- Drives an oil cylinder's rod both ways under 14 MPa: 50.3 kN forward on the rod's shoulder, and 5.9 kN pulling on the thread on the return.
- It runs in a 70 mm honed steel bore between two flat stops 38 mm apart. The stroke is 20 mm.
- Datum: the front face, on the shoulder of the 32 mm rod. The rod has a 21.95 seat up to 8.5, a relief up to 11, then M20 x 1.5 up to 22.
- Behind the rear stop there is free space: 52 mm across for 2 mm, then 30 across to 5.6 mm.
- Bought rings: PTFE seal 70 x 59 x 4.2 on an O-ring, split wear ring 70 x 67 x 5.6, and O-ring 21.5 x 2 for the rod.
- It must not unscrew in service, and no loose part may reach the bore.
- 600 a year.

Stops 38 apart and a 20 mm stroke leave 18 mm of length. The rod's thread would then hold over only 7 mm, so a hub, 26 across and 4 high, reaches into the free space behind and brings it to 10.

The body is 69.5 mm across, and only the rings touch the bore. The seal sits in front, the wear ring behind it. The small O-ring's groove lies 2.5 mm behind the front face. I count only the shoulder outside that groove: 50,300 / 252 = 200 MPa, which ductile iron bears.

For locking, a radial M5 hole runs from the wear ring's groove to the thread. Its set screw sits deep inside, and the wear ring covers the hole, so the screw can't get out. Two 6.2 mm holes in the rear face take a face spanner.

Cast bar is bought as stock, so the piston is turned, drilled and tapped without a pattern.

The model, in OpenSCAD:

```openscad
// Piston.

$fn = 180;

BORE = 70;
STROKE = 20;
EDGE = 0.5;  // broken edges
POINT = 140;  // drill point
BARREL_H = 58;
SPIGOT_H = 10;
M5 = 5;
PISTON_D = 69.5;
PISTON_H = BARREL_H - 2 * SPIGOT_H - STROKE;
HUB_D = 26;
HUB_H = 4;
PIN_CIRCLE = 50;  // holes for a face spanner
PIN_D = 6.2;
PIN_H = 6;
PISTON_GROOVE_D = 59;  // ISO 7425-1
PISTON_GROOVE_W = 4.2;
PISTON_GROOVE_Z = 4;
WEAR_GROOVE_D = 67;
WEAR_W = 5.6;
WEAR_Z = 10.5;
SET_TAP = 10;
SET_CLEAR = 5.2;
SET_Z = WEAR_Z + WEAR_W / 2;
INNER_GROOVE_D = 25.2;
INNER_GROOVE_W = 2.7;
INNER_GROOVE_Z = 2.5;
SEAT_D = 22;
SEAT_L = 8.5;
ROD_THREAD = 20;
eps = 0.01;

module disc(d, z, h) {
    translate([0, 0, z]) cylinder(d = d, h = h);
}

// Revolves an outline of [radius, z] about the axis.
module turned(outline) {
    rotate_extrude() polygon(outline);
}

module ring(bore, d, z, h) {
    turned([[bore / 2, z], [d / 2, z], [d / 2, z + h], [bore / 2, z + h]]);
}

function point_h(d, angle = POINT) = d / 2 / tan(angle / 2);

// What a drill takes out along +z.
module blind_hole(d, depth) {
    turned([[0, -eps], [d / 2, -eps], [d / 2, depth], [0, depth + point_h(d)]]);
}

// The piston and its hub, with broken outer edges.
module body() {
    turned([
        [0, 0],
        [PISTON_D / 2 - EDGE, 0],
        [PISTON_D / 2, EDGE],
        [PISTON_D / 2, PISTON_H - EDGE],
        [PISTON_D / 2 - EDGE, PISTON_H],
        [HUB_D / 2, PISTON_H],
        [HUB_D / 2, PISTON_H + HUB_H - EDGE],
        [HUB_D / 2 - EDGE, PISTON_H + HUB_H],
        [0, PISTON_H + HUB_H]
    ]);
}

// The rod's seat, with a broken edge at its mouth.
module seat() {
    turned([
        [0, -eps],
        [SEAT_D / 2 + EDGE + eps, -eps],
        [SEAT_D / 2, EDGE],
        [SEAT_D / 2, SEAT_L + EDGE],
        [0, SEAT_L + EDGE]
    ]);
}

difference() {
    body();
    disc(ROD_THREAD, -eps, PISTON_H + HUB_H + 2 * eps);
    seat();
    ring(PISTON_GROOVE_D, BORE, PISTON_GROOVE_Z, PISTON_GROOVE_W);
    ring(WEAR_GROOVE_D, BORE, WEAR_Z, WEAR_W);
    disc(INNER_GROOVE_D, INNER_GROOVE_Z, INNER_GROOVE_W);
    for (side = [-1, 1])
        translate([side * PIN_CIRCLE / 2, 0, PISTON_H])
            rotate([180, 0, 0])
                blind_hole(PIN_D, PIN_H);
    translate([0, 0, SET_Z]) rotate([90, 0, 0]) {
        disc(M5, 0, BORE);
        disc(SET_CLEAR, ROD_THREAD / 2 + SET_TAP, BORE);
    }
}
```
